Design the free-turning front wheel of a small rubber track.

- The belt is 26 mm wide. Its woven carcass must run at a radius of 22.2 mm.
- Inside the belt, along both edges, are rows of lugs 5.7 mm wide and 2.1 mm high. The wheel must support the belt's edges through them and keep the belt in line.
- It turns on two sealed bearings, 8 x 16 x 5, on a fixed axle, as far apart as the width allows.
- The walls beside it are 27 mm apart.
- Belt tension puts up to 225 N on the wheel.
- On one wheel in each robot, a sensor beside the wheel counts turns by four 5 x 3 mm magnets, 15 mm from the axis.
- Water and grit.
- 120 a year.

The belt gives the profile. A middle band, 14 mm wide and 22.2 mm in radius, carries the carcass and fits between the lug rows with 0.3 mm a side, so it steers the belt. On both sides the wheel drops to 20.05 mm, where shoulders back the lugs and stop the belt's edges folding in.

It is 25 mm wide, 1 mm clear of each wall. A 16 mm seat, 5 mm deep, in each face puts the bearings right at the edges, with 112 N on each. A 14 mm bore between them leaves a shoulder for their outer rings.

Four blind holes in one face take the magnets. Every wheel has them, so all are alike. They leave 2.5 mm of metal to the rim.

I turn it from 6061-T6 and give it a hard anodised coat against grit.

CAD program (FreeCAD, mm):

```python
"""Idler wheel."""

import FreeCAD as App
import Part
from FreeCAD import Vector
from math import cos, radians, sin

LEAD_IN = 0.3
BELT_WIDTH = 26
LAND_R = 22.2
LUG_R = 2.1
LUG_WIDTH = 5.7
WHEEL_HALF = 12.5
BAND_HALF = BELT_WIDTH / 2 - LUG_WIDTH - 0.3
MAGNET_R = 15


def polar(r, angle):
    return r * cos(radians(angle)), r * sin(radians(angle))


def ring(r, count, start=0):
    return [polar(r, start + 360 * k / count) for k in range(count)]


def section(*corners):
    """Half the section of a round piece, as (radius, z)."""
    points = [Vector(r, 0, z) for r, z in corners]
    return Part.Face(Part.makePolygon(points + points[:1]))


def make_idler_wheel():
    """The carcass runs on its band; its shoulders back the lugs, and so the belt's edges."""
    low = LAND_R - LUG_R - 0.05
    half = [
        (7, WHEEL_HALF - 5),
        (8, WHEEL_HALF - 5),
        (8, WHEEL_HALF - LEAD_IN),
        (8 + LEAD_IN, WHEEL_HALF),
        (low - 0.5, WHEEL_HALF),
        (low, WHEEL_HALF - 0.5),
        (low, BAND_HALF),
        (LAND_R - 0.5, BAND_HALF),
        (LAND_R, BAND_HALF - 0.5),
    ]
    profile = section(*half, *[(r, -z) for r, z in half[::-1]])
    wheel = profile.revolve(Vector(0, 0, 0), Vector(0, 0, 1), 360)
    magnets = [Part.makeCylinder(5.1 / 2, 3.1, Vector(x, y, -WHEEL_HALF)) for x, y in ring(MAGNET_R, 4, 45)]  # for the odometer's magnets
    return wheel.cut(magnets)


result = make_idler_wheel()
Part.show(result)
```
